This is the right flank of a small fighting robot's torso. It carries the shoulder servo and ties deck, pelvis, battery tray, chest and back guard together. One a year.

Datum: midway between the hips; y to the rear, z up.
- Servo: case 41 x 20 mm, passing through the flank at y -4.9 to 36.1, z 109 to 129. Its lugs seat 38.6 mm from the midplane, with M3 screws at y -8.4 and 39.6, z 114 and 124. Its lead leaves the front end at z 119 through a grommet 4.4 mm wide, which stands out 1.2 mm. Torque 2.0 N m.
- Deck: underside at z 132.3, holes 2.9 mm, 31 mm from the midplane at y -22 and 26.
- Back guard and board posts: on the plane y 46, M3, 31.5 mm from the midplane at z 64, 73, 110 and 119. A fall brings about 420 N forwards.
- Pelvis: M2 threads at y -14.4 and 36, z 63.9. Tray: y -15 and 31.8, z 81.
- Chest: holes 2.4 mm at y -22, z 63 and 75.
- A battery plug, 8 x 4.5 mm, passes near y 23, z 98. A switch with a 6 mm bush sits at y 39, z 75.

Everything here meets one flat wall or a face square to it, so I fold the flank from 1.21 mm 5052 sheet, laser-cut.

The servo goes in from outside through a window with 0.3 mm beside and below the case. Its torque reaches the wall as 2.0 / 0.048 = 42 N at each lug. The window runs up to the top edge, which would leave two loose posts, so the 14.5 mm top flange carries on across it and joins them. The same flange takes the deck's clinch nuts.

A 12.5 mm flange at the back holds four M3 clinch nuts for guard and board. A fall on the back then pushes the wall along its own plane, where thin sheet is strongest.

The battery lead gets a 16 mm hole. With a grommet of 12 mm bore in it, the plug still passes and the wires never touch the cut edge. The switch has a 6.2 mm hole. Its 7.9 mm wide case reaches back to y 42.95, and the guard's M3 x 5 screw at z 73, through a 1.8 mm floor, would end at y 42.8 and foul it by 0.15 mm. So I ask the guard's designer for a small M3 washer, 6 mm across and 0.5 mm thick, under that screw's head. The screw then ends at y 43.3, level with the end of its nut, which leaves 0.35 mm to the case. A common 7 mm washer would touch the guard's gusset beside it. Four further holes take out weight.

The model, in FreeCAD:

```python
"""Side plate right."""

import FreeCAD as App
import Part
from FreeCAD import Vector

T = 1.21  # the stock nearest to 1.2
BEND_R = T
BEND = T + BEND_R  # from an outer corner to where the wall is flat
CORNER = 1  # radius of free corners
M2_CLEAR = 2.4
M3_CLEAR = 3.4
CLINCH_HOLE = 4.2
SMALL_CLINCH_HOLE = 3.6
GAP = 0.3  # between a servo case and the sheet beside it
CASE_L = 41
CASE_W = 20
CASE_MID = 9.6  # from the output to the middle of the case
CASE_NEAR, CASE_FAR = CASE_L / 2 - CASE_MID, CASE_L / 2 + CASE_MID
LUG_Z = 26.5
LUG_PITCH, LUG_ROW = 48, 10  # standard servo lug pattern
LUG_NEAR, LUG_FAR = LUG_PITCH / 2 - CASE_MID, LUG_PITCH / 2 + CASE_MID
LUG_HOLES = (-LUG_ROW / 2, LUG_ROW / 2)
GROMMET_W = 4.4
GROMMET_OUT = 1.2
HORN_CHEEK = 42.9
SHOULDER_X, SHOULDER_Y, SHOULDER_Z = 91, 6, 119
YOKE_H = 42
SHOULDER_REACH = 36
BACK = 46
TOP = 133.5
SIDE_LOW = 54
SHOULDER_SERVO_X = SHOULDER_X - SHOULDER_REACH - HORN_CHEEK
SIDE_X = SHOULDER_SERVO_X + LUG_Z  # outer face of a side plate
SIDE_FRONT, SIDE_FLANGE, BACK_FLANGE = -27, 14.5, 12.5
SIDE_HOLES = [((-13, 96), 14), ((2.5, 96), 6), ((1, 69), 12), ((18, 69), 12)]
LEAD_HOLE_AT = (23, 97.8)
LEAD_HOLE = 16
TOP_SCREWS = [(31, -22), (31, 26)]
YAW_Z = YOKE_H + HORN_CHEEK  # bottom of a hip yaw servo
PELVIS_Z = YAW_Z - LUG_Z
PELVIS_SCREWS = [(y, PELVIS_Z + 5.5) for y in (-LUG_NEAR, 36)]
CHEST_SCREWS = [(-22, 63), (-22, 75)]
TRAY_Z = YAW_Z + 0.4 + T
TRAY_SCREWS = [(y, TRAY_Z - 5.5) for y in (-15, 31.8)]
POST_X, POST_Z = 31.5, (64, 119)
CAGE_SCREW_Z = (73, 110)
LOGIC_SWITCH_AT = (39, 75)
SWITCH_HOLE_D = 6.2
X, Y, Z = Vector(1, 0, 0), Vector(0, 1, 0), Vector(0, 0, 1)


def block(x0, x1, y0, y1, z0, z1):
    """A box between three pairs of coordinates."""
    return Part.makeBox(x1 - x0, y1 - y0, z1 - z0, Vector(x0, y0, z0))


def round_off(sheet, radius, *corners):
    """Rounds the sheet's corners at these places."""
    edges = [min(sheet.Edges, key=lambda e: e.CenterOfMass.distanceToPoint(Vector(*corner))) for corner in corners]
    return sheet.makeFillet(radius, edges)


def pierce(sheet, normal, holes):
    """Cuts holes, each (centre, diameter), through one wall."""
    return sheet.cut([Part.makeCylinder(d / 2, T, centre, normal) for centre, d in holes])


def sized(d, centres):
    return [(centre, d) for centre in centres]


def fold(start, end, old, new):
    """A bend along the outer corner start-end, between the walls that run away along old and new."""
    a, b = Vector(*start) + old * BEND, Vector(*end) + old * BEND
    profile = Part.Face(Part.makePolygon([a, b, b + new * T, a + new * T, a]))
    return profile.revolve(a + new * BEND, new.cross(old), 90)


def side_plate(holes):
    top = TOP - T
    window = (SHOULDER_Y - CASE_NEAR - GAP, SHOULDER_Y + CASE_FAR + GAP)

    side = block(SIDE_X - T, SIDE_X, SIDE_FRONT, BACK - BEND, SIDE_LOW, top - BEND)
    side = round_off(side, 2, (SIDE_X, SIDE_FRONT, SIDE_LOW))
    side = side.cut(block(SIDE_X - T, SIDE_X, *window, SHOULDER_Z - CASE_W / 2 - GAP, top))
    # lets the grommet on the servo's own lead pass
    y0, y1 = window[0] - GROMMET_OUT - GAP / 2, window[0] + GROMMET_OUT + GAP / 2
    z0, z1 = SHOULDER_Z - GROMMET_W / 2 - GAP, SHOULDER_Z + GROMMET_W / 2 + GAP
    grommet = block(SIDE_X - T, SIDE_X, y0, y1, z0, z1)
    side = side.cut(round_off(grommet, 0.3, *[(SIDE_X, y, z) for y in (y0, y1) for z in (z0, z1)]))
    holes = (SIDE_HOLES + holes + sized(SMALL_CLINCH_HOLE, CHEST_SCREWS) + sized(M2_CLEAR, PELVIS_SCREWS + TRAY_SCREWS)
             + sized(M3_CLEAR, [(SHOULDER_Y + y, SHOULDER_Z + z) for y in (-LUG_NEAR, LUG_FAR) for z in LUG_HOLES]))
    side = pierce(side, X, [(Vector(SIDE_X - T, y, z), d) for (y, z), d in holes])

    bends = [fold((SIDE_X, y0, top), (SIDE_X, y1, top), -Z, -X)
             for y0, y1 in ((SIDE_FRONT, window[0]), (window[1], BACK - BEND))]
    flange = block(SIDE_X - SIDE_FLANGE, SIDE_X - BEND, SIDE_FRONT, BACK - BEND, top - T, top)
    flange = round_off(flange, CORNER, *[(SIDE_X - SIDE_FLANGE, y, top) for y in (SIDE_FRONT, BACK - BEND)])
    flange = pierce(flange, Z, sized(CLINCH_HOLE, [Vector(x, y, top - T) for x, y in TOP_SCREWS]))

    back_top = top - BEND - 2
    bends.append(fold((SIDE_X, BACK, SIDE_LOW), (SIDE_X, BACK, back_top), -Y, -X))
    back = block(SIDE_X - BACK_FLANGE, SIDE_X - BEND, BACK - T, BACK, SIDE_LOW, back_top)
    back = round_off(back, CORNER, *[(SIDE_X - BACK_FLANGE, BACK, z) for z in (SIDE_LOW, back_top)])
    back = pierce(back, Y, sized(CLINCH_HOLE, [Vector(POST_X, BACK - T, z) for z in POST_Z + CAGE_SCREW_Z]))

    return side.multiFuse(bends + [flange, back]).removeSplitter()


part = side_plate([(LEAD_HOLE_AT, LEAD_HOLE), (LOGIC_SWITCH_AT, SWITCH_HOLE_D)])

result = part.mirror(Vector(0, 0, 0), X)
Part.show(result)
```
